Design the rotating mass of a satellite's reaction wheel. It must bring the rotor to at least 36 N m s at 4,000 rpm, and take 0.2 N m from its hub.

Datum is the hub's top face. The hub's flange is 79.96 mm across, with four M4 threads on a 66 mm circle. Flush in that face lies a ball bearing: its 42 mm outer ring turns with the hub and has to be held down, while its 27 mm inner ring and a 26 mm washer on it stand still.

The sealed case leaves a radius of 171 mm, and 17 mm above datum. Motor and leads rise to 11 mm below datum inside a radius of 146 mm; beyond that there is 36 mm of depth. The rotor will be balanced to 5 g mm on its own bearings, so provide for trimming. Launch brings 5 g. We build four a year.

36 N m s at 419 rad/s asks for 0.086 kg m2. Mass counts most at the edge, so I put a rim 13 mm thick and 32 mm high at 330 mm diameter, hung down where the case is deep. In stainless steel it gives 0.083 kg m2, and the 2.5 mm web brings the total to about 0.100, or 42 N m s. Aluminium would need nearly three times the volume.

The rim runs at 69 m/s, which makes about 38 MPa of hoop stress.

It is turned from a billet, so that rim and pilot run true. An 80 mm recess, 2 mm deep, centres it on the hub. The 38 mm bore clears the standing washer, yet overlaps the bearing's outer ring and shuts it in. The middle is 4 mm thick under four M4 screws. Twelve blind M4 holes in the rim take grub screws for balancing.

The part in CadQuery (millimetres):

```python
"""Flywheel. Piloted on the hub, where it also shuts in the bearings' outer rings. The rotor is balanced on its bearings to 5 g mm, by grub screws in the rim's holes.
The hub's top face, the datum, is at z = 80."""

import cadquery as cq

PITCH = {2.5: 0.45, 3: 0.5, 4: 0.7, 5: 0.8, 6: 1, 8: 1.25, 10: 1.5, 24: 3}
CLEAR = {2.5: 2.9, 3: 3.4, 4: 4.5, 5: 5.5, 6: 6.6, 8: 9, 10: 10.5}
BEARING, BEARING_Z, BEARING_SPAN = (20, 42, 12), 32, 24
HUB_TOP = BEARING_Z + 2 * BEARING[2] + BEARING_SPAN
HUB_LIP, HUB_FLANGE, HUB_BOLTS = (38, 2), (80, 10), (33, 4)
RIM_D, RIM_T, RIM_H, WEB_T = 330, 13, 32, 2.5  # 0.100 kg m2: 42 N m s at full speed
TRIM_HOLES, TRIM_DEPTH = 12, 8


def lathe_section(*steps):
    """Half section through points (diameter, z)."""
    return cq.Workplane("XZ").polyline([(d / 2, z) for d, z in steps]).close()


FLYWHEEL_BOSS = 4
WEB_UNDER = HUB_TOP - 2

under, bore, boss = WEB_UNDER, RIM_D - 2 * RIM_T, HUB_FLANGE[0] + 12
top = under + WEB_T
wheel = lathe_section(
    (HUB_LIP[0], HUB_TOP), (HUB_FLANGE[0], HUB_TOP), (HUB_FLANGE[0], under), (bore, under), (bore, top - RIM_H), (RIM_D, top - RIM_H),
    (RIM_D, top), (boss, top), (boss, HUB_TOP + FLYWHEEL_BOSS), (HUB_LIP[0], HUB_TOP + FLYWHEEL_BOSS),
).revolve(360, (0, 0, 0), (0, 1, 0))

# Clearance holes for the hub's bolts
wheel = (
    wheel.copyWorkplane(cq.Workplane("XY", origin=(0, 0, HUB_TOP + FLYWHEEL_BOSS)))
    .polarArray(HUB_BOLTS[0], 180 / HUB_BOLTS[1], 360, HUB_BOLTS[1])
    .hole(CLEAR[4], FLYWHEEL_BOSS)
)

# M4 balancing holes; a blind thread has its tapping drill three pitches deeper
wheel = (
    wheel.copyWorkplane(cq.Workplane("XY", origin=(0, 0, top)))
    .polarArray((RIM_D - RIM_T) / 2, 180 / TRIM_HOLES, 360, TRIM_HOLES)
    .cboreHole(4 - PITCH[4], 4, TRIM_DEPTH, TRIM_DEPTH + 3 * PITCH[4])
)

result = wheel
```
